Technicians take this cover off a robot's forearm to reach the wires behind it. Datum: the wrist centre, z up along the forearm, y along the wrist's pitch axis. The forearm, an aluminium casting with 3.5 mm walls, offers a face on an arc of 90 mm radius about y = 8, z = 42, which ends at z = 48 in a 12 mm corner. Seven M2.5 threads, 5 deep, point at the arc's centre: at 77° from +y in the middle, and at 96, 136 and 163° set 34, 30 and 25 mm to each side. The cover continues the forearm's curved skin, whose sides are 78 to 86 mm apart. The wrist turns in front of its outer side and sweeps 80 mm about the pitch axis between y = ±41. It bears only the touch of hands, indoors, and 400 are made a year.

Nothing but a hand loads this cover, and its skin is a free curve that must meet the casting's. At 400 a year a mould for it would be hard to pay back, so it is printed in PA12 powder and painted like the forearm.

The wall is 3.5 mm, the same as the casting's, so the two edges match along the seam. At the end by z = 48 the cover stops 0.3 mm short, which takes up the scatter of the casting there.

Seven bosses of 9 mm stand on the forearm's face and run out into the nearest wall. Each has a 3 mm hole and a 5.2 mm well for the screw head and the key. Only 2 mm of plastic lie under the head, so an M2.5 × 6 screw still has 4 mm of thread in the metal.

The part in CadQuery (millimetres):

```python
"""Forearm cover."""

import math
import cadquery as cq

FOREARM_D = 86
J4_Z = 259
SEAM = 0.3
RING_Y = -56
THIN_WALL = 3.5
COVER_CENTRE, COVER_R, COVER_END, COVER_CORNER = (8, 42), 90, 48, 12  # the forearm cover parts on this arc, in y and z
COVER_SCREWS = ((77, 0), (96, 34), (136, 30), (163, 25))  # angle on the arc, distance from the middle plane
COVER_BOSS_D, COVER_SEAT = 9, 2


def upright(*rows):
    """Rows of a link that is symmetric about x = 0: inner y and z, outer y and z, half width, flatness of the inner side."""
    return [(0, yi, zi, 0, yo, zo, half, 0, 0, flat) for yi, zi, yo, zo, half, flat in rows]


FOREARM_ROWS = upright(
    (43, J4_Z, -43, J4_Z, 43, 0), (43, 239, -43, 242, 43, 0), (43, 198, -43, 209, 43, 0), (43, 149, -43, 181, 43, 0),
    (38, 122, -43, 157, 43, 0.05), (10, 116, -56, 141, 43, 0.18), (-36, 111, -80, 116, 42, 0.18),
    (-63, 87, -105, 86, 40, 0.2), (-69, 56, -115, 43, 39, 0.2), (-68, 42, -118, -4, 39, 0),
    (-66, 39, -112, -35, 38, 0), (-63, 38, -91, -38, 38, 0), (-59, 38, -67, -38, 38, 0), (RING_Y, 38, RING_Y, -38, 38, 0))


def blended(rows, u):
    """The row at u (0 to 1) on the cubic B-spline that the rows steer."""
    spans = len(rows) - 3
    knots = [0] * 3 + list(range(spans + 1)) + [spans] * 3
    k = max(0, min(int(u * spans), spans - 1))
    near = list(rows[k:k + 4])
    for level in (1, 2, 3):
        for j in range(3, level - 1, -1):
            share = (u * spans - knots[k + j]) / (knots[k + j + 4 - level] - knots[k + j])
            near[j] = [a + (b - a) * share for a, b in zip(near[j - 1], near[j])]
    return near[3]


def skin_point(rows, u, turn, wall=0):
    """A point of a link's surface, or of the room inside that wall."""
    row = blended(rows, u)
    inner, outer, side = cq.Vector(*row[0:3]), cq.Vector(*row[3:6]), cq.Vector(*row[6:9])
    middle = (inner + outer) * 0.5
    point = middle + (inner - outer) * (0.5 * (math.cos(turn) + row[9] * math.sin(turn) ** 2)) + side * math.sin(turn)
    if wall:
        along = (skin_point(rows, u + 1e-5, turn) - point) * 1e5
        around = (skin_point(rows, u, turn + 1e-5) - point) * 1e5
        normal = along.cross(around).normalized()
        point = point + normal * math.copysign(wall, normal.dot(middle - point))
    return point


def skin(rows, wall=0):
    """A link's body, lofted through sections that fan from one joint to the next."""
    count, sections = 5 * (len(rows) - 3), []
    for i in range(count + 1):
        def at(turn):
            return skin_point(rows, i / count, turn, wall)

        quarters = []
        for quarter, steps in enumerate((6, 5, 5, 6)):  # the flattened inner side takes more points
            step = math.pi / 2 / steps
            turns = [quarter * math.pi / 2 + k * step for k in range(steps + 1)]
            ways = [(at(t + 1e-3) - at(t - 1e-3)) * (step / 2e-3) for t in (turns[0], turns[-1])]
            quarters.append(cq.Edge.makeSpline([at(t) for t in turns], ways, parameters=list(range(steps + 1)), scale=False))
        sections.append(cq.Wire.assembleEdges(quarters))
    return cq.Workplane(obj=cq.Solid.makeLoft(sections))


def on_cover_arc(angle, x):
    way = cq.Vector(0, math.cos(math.radians(angle)), math.sin(math.radians(angle)))
    return cq.Location(cq.Plane(cq.Vector(x, *COVER_CENTRE) + way * COVER_R, (1, 0, 0), way * -1))


COVER_PLACES = [on_cover_arc(angle, side * x) * cq.Location((0, 0, 0), (0, 0, 1), 90 * (side - 1))
                for angle, x in COVER_SCREWS for side in ((-1, 1) if x else (0,))]


def cover_seam(gap=0):
    """All that lies on the cover's side of its seam, seen along x."""
    rise = COVER_END + gap - COVER_CENTRE[1]
    half = math.sqrt(COVER_R ** 2 - rise ** 2)
    return (
        cq.Workplane("YZ", origin=(-FOREARM_D, *COVER_CENTRE))
        .moveTo(half, rise)
        .threePointArc((0, COVER_R), (-half, rise))
        .close()
        .extrude(2 * FOREARM_D)
        .edges("|X")
        .fillet(COVER_CORNER)
    )


def forearm_room():
    """The forearm's hollow, less the bosses that stand in it."""
    room = skin(FOREARM_ROWS, THIN_WALL)
    boss = cq.Workplane(origin=(15, 0, -8)).slot2D(30 + COVER_BOSS_D, COVER_BOSS_D).extrude(30)
    for place in COVER_PLACES:
        room = room.cut(cq.Workplane(obj=boss.val().moved(place)))
    return room


cover = skin(FOREARM_ROWS).cut(forearm_room()).intersect(cover_seam(SEAM))

screw_hole = (
    cq.Workplane(origin=(0, 0, -1))
    .circle(3 / 2)
    .extrude(COVER_SEAT + 1)
    .faces(">Z")
    .workplane()
    .circle(5.2 / 2)
    .extrude(20)
)
for place in COVER_PLACES:
    cover = cover.cut(cq.Workplane(obj=screw_hole.val().moved(place)))

result = cover
```
